- One of two side sheets of a short neck from which a reel gripper hangs.
- Datum: z is measured forward from the gripper's rear face, y up from the reel's axis.
- Below: the gripper's tongue, 27.7 mm wide, from z = 8 to 70 and y = 105 to 127 mm. Its side has an M8 thread at (26, 116). The gripper must come off there.
- Above: a steel disc 60 mm across. Its face slopes at 45 degrees (z + y = 234.8 mm) and is centred at (59.4, 175.4).
- In front: a sheet 28 mm wide between the two cheeks, from z = 70 to 73 mm.
- The neck is 34 mm wide over all. An air hose leaves it at the rear.
- Load on the pair: a 50 kg reel, centred at z = -116, y = 0 mm.
- 400 a year.

The overall width, less the front sheet, leaves 3 mm for each cheek, so it is a flat laser-cut plate. I choose S355 because it stands in the load path with thin welds.

Its top edge follows the disc's 45 degree face and is 44 mm long. A longer edge would run off the disc: the rear corner is already 29.9 mm from the centre, and the disc ends at 30. The reel acts about 173 mm behind this edge, so 491 N gives 85 N m. The cheek is narrowest just below the edge, about 34 mm from the front corner to the rear edge. Two plates of 3 x 34 mm see about 75 MPa there, without counting the front sheet.

The foot is 63 mm long, to hold the tongue over most of its length. From there the rear edge runs in toward the disc, with a 20 mm radius in the inner corner, and leaves the rear open for the hose. A 9 mm hole takes the M8 screw, so the gripper unbolts.

The part in FreeCAD (millimetres):

```python
"""Neck cheek, drawn flat: X is the brief's z, Y is its y, and the sheet's thickness is centred on Z = 0."""

import math
import FreeCAD as App
import Part
from FreeCAD import Vector

TILT_COLLAR = 48
STOP_PLATE_T = 8
REEL_W = 160
REEL_GAP = 36
TILT_REACH = 215
BACK_T = 8
BODY_T = 62
BODY_TOP = 105
NECK_T = 3
NECK_FRONT = BACK_T + BODY_T + NECK_T
NECK_SCREW_Y = 116
NECK_SIDE_Z = 26
CLEAR = {3: 3.4, 4: 4.5, 5: 5.5, 6: 6.6, 8: 9, 10: 11, 12: 13.5, 16: 17.5}


def plate(points, thickness):
    """A polygon's plate, centred on Z = 0; a third number at a point is its corner's radius."""
    corners = [Vector(p[0], p[1], -thickness / 2) for p in points]
    face = Part.Face(Part.makePolygon(corners + corners[:1]))
    solid = face.extrude(Vector(0, 0, thickness))
    for x, y, radius in (p for p in points if len(p) == 3):
        edges = [e for e in solid.Edges if e.CenterOfMass.distanceToPoint(Vector(x, y, 0)) < 0.001]
        solid = solid.makeFillet(radius, edges)
    return solid


def neck_top(z):
    """The stop plate's slanted face, in the gripper's frame."""
    return 2 * TILT_REACH - REEL_GAP - REEL_W / 2 - (TILT_COLLAR + STOP_PLATE_T) * math.sqrt(2) - z


rear, peak = BACK_T + 2, NECK_FRONT - 31
piece = plate([(rear, BODY_TOP), (NECK_FRONT, BODY_TOP), (NECK_FRONT, neck_top(NECK_FRONT)), (peak, neck_top(peak)), (peak - 2, neck_top(peak) - 26, 20), (rear, BODY_TOP + 25, 6)],
              NECK_T)
hole = Part.makeCylinder(CLEAR[8] / 2, NECK_T + 2, Vector(NECK_SIDE_Z, NECK_SCREW_Y, -NECK_T / 2 - 1))

result = piece.cut(hole)
Part.show(result)
```
